Please design the piece that ties a robot's bumper to its frame. Each of the four bumper boards is held at two places, so we need eight a year.

The board stands upright, its inner face 6 mm outside the frame tube. Take that face and the tube's top as datums. The tube has two M5 threads, 36 mm apart, 18.7 mm in from the board's face; their steel heads stand 1 mm above the tube. The board has two M5 threads, also 36 mm apart, 19.7 mm above the tube's top.

When the 61 kg robot is lifted by the loops on one bumper, that board takes half the weight, about 150 N upward at each place. Screws must go in from above and from inside the frame.

Two faces at right angles with two screws in each is a standard angle. I use 30 x 30 x 3 mm 6061, sawn 60 mm long and drilled in a jig; eight pieces justify nothing more.

The foot rests on the thread heads, 1 mm above the tube. That puts the board's threads 18.7 mm above the foot's underside, the same distance as in the other leg. Both legs therefore have the same holes, and the bracket fits either way round.

The upward pull bends the foot most at its screws: 150 N × 18.7 mm = 2.8 N m. Less the two 5.5 mm holes, the section there is 49 x 3 mm, which gives 38 MPa. 6061-T6 yields near 276 MPa, so there is plenty left for knocks.

The 5.5 mm holes give the M5 screws 0.5 mm of play for a board that is not quite straight.

The part in build123d (millimetres):

```python
"""Angle bracket: x runs from the board's face into the frame, y up from the foot's underside, 1 mm above the tube's top, and z along the tube from the bracket's middle."""

import math
from build123d import *

SIDES = (-1, 1)  # the two ways along z from the bracket's middle
CLEAR5 = 5.5
TUBE_W = 25.4
GUSSET = 3
HALF = 350
RAIL_MID = HALF - TUBE_W / 2
BOARD_IN = 356
ANGLE_LEG = 30
ANGLE_L = 60
ANGLE_HOLE = BOARD_IN - RAIL_MID
ANGLE_PITCH = 36


def rounded(corners):
    """A polygon of (x, y, corner radius)."""
    points, edges, ends = [Vector(c[0], c[1]) for c in corners], [], []
    for k, corner in enumerate(corners):
        p, r = points[k], corner[2] if len(corner) > 2 else 0
        a, b = (points[k - 1] - p).normalized(), (points[(k + 1) % len(points)] - p).normalized()
        half = math.radians(a.get_angle(b)) / 2
        ends.append((p + a * (r / math.tan(half)), p + (a + b).normalized() * (r / math.sin(half) - r), p + b * (r / math.tan(half))) if r else (p, p, p))
    for (start, middle, end), following in zip(ends, ends[1:] + ends[:1]):
        if (start - end).length > 1e-6:
            edges.append(Edge.make_three_point_arc(start, middle, end))
        if (end - following[0]).length > 1e-6:
            edges.append(Edge.make_line(end, following[0]))
    return Face(Wire(edges))


def disc(d, at=(0, 0)):
    return Face(Wire.make_circle(d / 2, Plane(origin=at)))


def slab(faces, z0, z1, mode=Mode.ADD, on=Plane.XY):
    """Extrudes a sketch from z0 to z1."""
    faces = faces if isinstance(faces, list) else [faces]
    extrude([on.offset(z0) * face for face in faces], amount=z1 - z0, dir=on.z_dir, mode=mode)


def pocket(faces, z0, z1, on=Plane.XY):
    slab(faces, z0, z1, Mode.SUBTRACT, on)


def holes(points, d, z0=-1, z1=20, on=Plane.XY):
    pocket([disc(d, p) for p in points], z0, z1, on)


def angle_bar(foot, height, wall, length):
    slab(rounded([(0, 0), (foot, 0), (foot, wall), (wall, wall), (wall, height), (0, height)]), -length / 2, length / 2)


with BuildPart() as angle:
    angle_bar(ANGLE_LEG, ANGLE_LEG, GUSSET, ANGLE_L)
    for plane in (Plane.XZ, Plane.YZ):
        holes([(ANGLE_HOLE, a * ANGLE_PITCH / 2) for a in SIDES], CLEAR5, -5, 5, plane)

result = angle.part
```
